The temples of a pair of rimless glasses are flat springs only 1 mm high, which look thin from the side and bend easily up and down near the hinge. A rib welded on top and another underneath should cure both.

Datum: the hinge axis, with distances measured back along the spring.

- The spring's flat face is at least 1.7 mm wide between 4 and 33 mm, and narrows quickly after that.
- The hinge block turns close by: stay at least 3 mm from the axis.
- With both ribs on, the temple may be up to 4 mm high, and should swell and fade without a visible step.
- A head pushes the spring sideways with 0.8 N at 96 mm, and the rib bends with it.
- Sweat and hair products reach it, and it must weld to titanium.
- Four a pair, so 40,000 a year.

The usable flat runs from 4 to 33 mm, so the rib is 29 mm long, and 1.5 mm wide to leave a margin for the weld. I make it from 1 mm titanium grade 2 sheet, which welds to the spring. Two of them bring the temple to 3 mm high, and make it more than ten times stiffer up and down than the 1 mm spring alone.

A plain strip would look like a bar, so the laser sinks a 0.3 mm step along both sides and leaves a ridge 0.8 mm wide. The same machine then cuts the rib free.

Both ends are ground to 6 mm ramps that fade to 0.2 mm, blended at 30 mm radius. The temple then swells gradually, and its stiffness doesn't jump at the end of a weld. The ends are round in plan and the upper edges are rounded 0.25 mm, except on the last 2 mm of each ramp, where the grinding leaves them sharp. There the weld must be polished until the 0.2 mm end runs into the spring, or it shows as a step. Being symmetrical, one rib fits all four places.

The part in FreeCAD (millimetres):

```python
"""Temple rib.

Origin in the middle of the face that is welded to the spring, 18.5 mm behind the hinge axis;
y runs along the spring and z away from it.
"""

import FreeCAD as App
import Part
from FreeCAD import Vector

SOFT = 0.25  # edge radius of the metalwork
SHEET_T = 1
RIB_L = 29
RIB_W = 1.5
RIDGE_W = 0.8
RIDGE_H = 0.3
RIB_RAMP = 6
RIB_END = 0.2
RIB_R = 30
EPS = 1e-6

half = [(RIB_L / 2, 0), (RIB_L / 2, RIB_END), (RIB_L / 2 - RIB_RAMP, SHEET_T)]

r = RIB_W / 2
y0 = RIB_L / 2 - r  # centre of the round ends
slot = Part.Wire([
    Part.LineSegment(Vector(r, -y0, 0), Vector(r, y0, 0)).toShape(),
    Part.Arc(Vector(r, y0, 0), Vector(0, RIB_L / 2, 0), Vector(-r, y0, 0)).toShape(),
    Part.LineSegment(Vector(-r, y0, 0), Vector(-r, -y0, 0)).toShape(),
    Part.Arc(Vector(-r, -y0, 0), Vector(0, -RIB_L / 2, 0), Vector(r, -y0, 0)).toShape(),
])
base_h = SHEET_T - RIDGE_H
base = Part.Face(slot).extrude(Vector(0, 0, base_h))
base = base.makeFillet(SOFT, [e for e in base.Edges if e.CenterOfMass.z > base_h - EPS])

# the ridge runs out into the ramps before it reaches the round ends
ridge_l = RIB_L - RIB_W
ridge = Part.makeBox(RIDGE_W, ridge_l, SHEET_T, Vector(-RIDGE_W / 2, -ridge_l / 2, 0))
ridge = ridge.makeFillet(
    SOFT,
    [e for e in ridge.Edges if e.CenterOfMass.z > SHEET_T - EPS and e.Length > RIDGE_W + EPS],
)

outline = half + [(-y, z) for y, z in half[::-1]]
points = [Vector(-RIB_W, y, z) for y, z in outline + outline[:1]]
side = Part.Face(Part.makePolygon(points)).extrude(Vector(2 * RIB_W, 0, 0))
# the two edges across the rib where the ramps meet the top
side = side.makeFillet(
    RIB_R,
    [e for e in side.Edges if e.CenterOfMass.z > SHEET_T - EPS and abs(e.CenterOfMass.x) < EPS],
)

result = base.fuse(ridge).removeSplitter().common(side).removeSplitter()
Part.show(result)
```
